Job: hold a small motor and a rotor shaft at the right gear distance in the pod of a toy quadcopter. Datum: rotor axis, x outward, z up from the shell's joint.
- Motor: 7 x 20 mm, axis at x -9.75 within 0.05, foot at z -7.1, shaft down with a 3.5 mm pinion. Its winding loses 0.8 W in hover.
- Shaft: 1.5 mm, runs in two bronze bushes, 3 mm outside and 2.5 mm long. The gear's 3.6 mm hub ends at z -5; a collar on the shaft starts at z 10.65.
- Gear: 17.1 mm across, top at z -9.
- Pod: floor at z -7.1, open over the hull of a 9.6 mm radius about the rotor and 4.7 mm about the motor. Screw boss, top at z 0, at x -18.8.
- Pod cover: underside at z 4.7, open over the hull of a 3.7 mm radius about the rotor and 4.8 mm about the motor. A hood over the motor, open toward the rotor, stays 4.7 mm off the motor's axis up to z 12.
- Loads: 0.45 N lift, 7.3 mN m.
- 400,000 a year.

The gear distance decides the build: motor socket and bush seats belong in one piece, with the socket's and upper bush's pins on one mould slide. A second slide forms the lower side, with the lower bush's seat. The gear hangs 6.4 mm below that bush, so a shift between the slides moves it 1.5 times as far: they must lock together within 0.03 mm to keep the gear distance within 0.05 mm. A tapered spigot where the two bush pins meet in the tube can do this. Acetal hardly swells with damp, but it grows more than steel with warmth: 40 K takes about 0.03 mm of the socket's 0.08 mm crush. Creep takes more, so aged samples must still show, warm, that they hold the motor against its own 1.3 mN m.

The socket has a 0.9 mm wall and twelve flats that crush by 0.08 mm across. Windows about 4.5 x 12 mm in both sides let it spring and let the motor cool. The 5 mm tube runs nearly from hub to collar, which sets the bushes as far apart as the room allows, 12.85 mm between centres.

A pilot drops into the pod's opening with 0.15 mm of play, and a flange rests on the floor. A tongue takes the one screw. Opposite, a 1.2 mm gusset ends 0.1 mm below the pod cover and hands it the lift, so the screw doesn't hold the frame alone. Two spokes and a web brace the tube.

The model, in CadQuery:

```python
"""Motor frame."""

import math
import cadquery as cq

WALL = 0.9
DRAFT = 1.5
LEAD_IN = 0.3
DECK = 5.6  # top of the pods
KEEL = 8
JOINT_GAP = 0.1
CLEAR_D = 1.7
MODULE = 0.3
PINION_TEETH = 9
GEAR_TEETH = 56
MOTOR_X = -MODULE * (PINION_TEETH + GEAR_TEETH) / 2  # from the rotor, within 0.05
MOTOR_D = 7
FLOOR = WALL - KEEL  # inside of a pod; the motor and its frame stand here
GEAR_Z = -11
GEAR_HUB_L = 6
CRUSH = 0.08  # a press fit's interference across its flats
BUSH_D = 3
BUSH_L = 2.5
BUSH_PROUD = 0.2
END_PLAY = 0.15  # set with a feeler, by pressing the gear along the shaft
TUBE_D, TUBE_TOP = 5, 10.3
TUBE_FOOT = GEAR_Z + GEAR_HUB_L + END_PLAY + BUSH_PROUD
SOCKET_D, SOCKET_TOP, BAND_H = 8.8, 12, 2
POD_OPENING, PILOT_PLAY = (9.6, 4.7), 0.15  # radii about the rotor and the motor
TONGUE_X, TONGUE_W, TONGUE_T = -18.8, 4.2, 1.5


def turned(profile):
    """A solid of revolution about Z through (radius, height) corners."""
    return cq.Workplane("XZ").polyline(profile).close().revolve(360, (0, 0), (0, 1))


def bore(d, mouth, end, lead=LEAD_IN):
    """The room of a plain hole with a lead-in at its mouth."""
    step = math.copysign(lead, end - mouth)
    return turned([(0, mouth), (d / 2 + lead, mouth), (d / 2, mouth + step), (d / 2, end), (0, end)])


def press_seat(d, mouth, end, sides=6, lead=LEAD_IN):
    """The room of a press fit with its lead-in. Its flats crush on the round part, so that the plastic grips without splitting."""
    foot = mouth + math.copysign(lead + CRUSH, end - mouth)
    across_corners = (d - CRUSH) / math.cos(math.pi / sides)
    flats = (
        cq.Workplane("XY")
        .workplane(offset=min(mouth, end))
        .polygon(sides, across_corners)
        .extrude(abs(end - mouth))
    )
    return flats.union(turned([(0, mouth), (d / 2 + lead, mouth), (d / 2 - CRUSH, foot), (0, foot)]))


def teardrop(big, small, foot, top, small_x=MOTOR_X):
    """The hull of a circle about the rotor and one about the motor."""
    nx = (big - small) / small_x
    ny = math.sqrt(1 - nx * nx)
    a, b = (big * nx, big * ny), (small_x + small * nx, small * ny)
    c, d = (b[0], -b[1]), (a[0], -a[1])
    return (
        cq.Workplane("XY")
        .workplane(offset=foot)
        .moveTo(*d)
        .threePointArc((big, 0), a)
        .lineTo(*b)
        .threePointArc((small_x - small, 0), c)
        .close()
        .extrude(top - foot)
    )


def prism(corners, width, plane="XZ"):
    """A polygon in a plane, drawn out to both sides."""
    return cq.Workplane(plane).polyline(corners).close().extrude(width / 2, both=True)


def frame_base():
    """The ring that seats in the pod: a pilot below, a flange on the floor, and the motor's seat."""
    flange = teardrop(POD_OPENING[0] + 0.7, POD_OPENING[1] + 0.7, FLOOR, FLOOR + 1.1)
    pilot = (
        teardrop(POD_OPENING[0] - PILOT_PLAY, POD_OPENING[1] - PILOT_PLAY, FLOOR - 1.1, FLOOR)
        .edges("<Z")
        .chamfer(LEAD_IN)
    )
    below = cq.Workplane("XY").workplane(offset=FLOOR - 2)
    motor_seat = below.moveTo(MOTOR_X, 0).circle(SOCKET_D / 2 + 0.1).extrude(4)
    opening = below.circle(POD_OPENING[0] - 1).extrude(4).cut(motor_seat)
    return flange.union(pilot).cut(opening)


def frame_bores():
    """The motor's socket and the upper bush's seat; the pinion's hole and the lower bush's seat."""
    middle, grip = (TUBE_TOP + TUBE_FOOT) / 2, BUSH_L - BUSH_PROUD
    seats = [
        press_seat(BUSH_D, end, end - way * grip).union(turned([(0, end), (1.1, end), (1, middle), (0, middle)]))
        for end, way in ((TUBE_TOP, 1), (TUBE_FOOT, -1))
    ]
    return [
        press_seat(MOTOR_D, SOCKET_TOP, FLOOR, 12).translate((MOTOR_X, 0, 0)),
        seats[0],
        bore(4.2, FLOOR - 1.1, FLOOR, 0.1).translate((MOTOR_X, 0, 0)),
        seats[1],
    ]


ring, band_foot, shoulder = POD_OPENING[0] - 0.2, TUBE_TOP - BAND_H, DECK - WALL - JOINT_GAP
socket = cq.Workplane("XY", origin=(MOTOR_X, 0, FLOOR)).circle(SOCKET_D / 2).extrude(SOCKET_TOP - FLOOR)
tube = cq.Workplane("XY", origin=(0, 0, TUBE_FOOT)).circle(TUBE_D / 2).extrude(TUBE_TOP - TUBE_FOOT)
band = teardrop(TUBE_D / 2 + 0.5, SOCKET_D / 2 - 0.1, band_foot, TUBE_TOP)
frame = frame_base().union(socket).union(tube).union(band)

# A web to the motor; a gusset, whose shoulder hands the lift to the pod cover; two spokes to the ring; and the tongue
web = prism([(MOTOR_X, TUBE_FOOT), (0, TUBE_FOOT), (0, band_foot), (MOTOR_X, band_foot)], 1)
gusset = prism([(2, TUBE_FOOT), (3, TUBE_FOOT), (ring - 1, FLOOR + 0.2), (ring, FLOOR + 0.2), (ring, FLOOR + 1.4), (6.2, -3), (5.6, shoulder), (2, shoulder)], 1.2)
spoke = prism([(2, TUBE_FOOT), (3, TUBE_FOOT), (ring - 1, FLOOR + 0.2), (ring, FLOOR + 0.2), (ring, FLOOR + 1.4), (2, -2.2)], 1.1, "YZ")
tongue = (
    cq.Workplane("XY", origin=((MOTOR_X + TONGUE_X) / 2 - 2.1, 0, 0))
    .box(MOTOR_X - TONGUE_X, TONGUE_W, TONGUE_T, centered=(True, True, False))
    .edges("|Z")
    .fillet(1.6)
)
tongue_rib = prism([(TONGUE_X + 2.4, 0), (MOTOR_X - 3.8, -4), (MOTOR_X - 3.8, 4.5), (TONGUE_X + 2.4, TONGUE_T)], 1)
for part in (web, gusset, spoke, spoke.mirror("XZ"), tongue, tongue_rib):
    frame = frame.union(part)

# A window in each side lets the socket spring and the motor cool
window = (
    cq.Workplane("ZX", origin=(MOTOR_X, -6, 1))
    .placeSketch(cq.Sketch().rect(12, 4.6).vertices().fillet(0.6))
    .extrude(5.5, taper=DRAFT)
)
frame = frame.cut(window).cut(window.mirror("XZ"))
for room in frame_bores():
    frame = frame.cut(room)
frame = frame.cut(bore(CLEAR_D, TONGUE_T, 0, 0.1).translate((TONGUE_X, 0, 0)))

result = frame
```
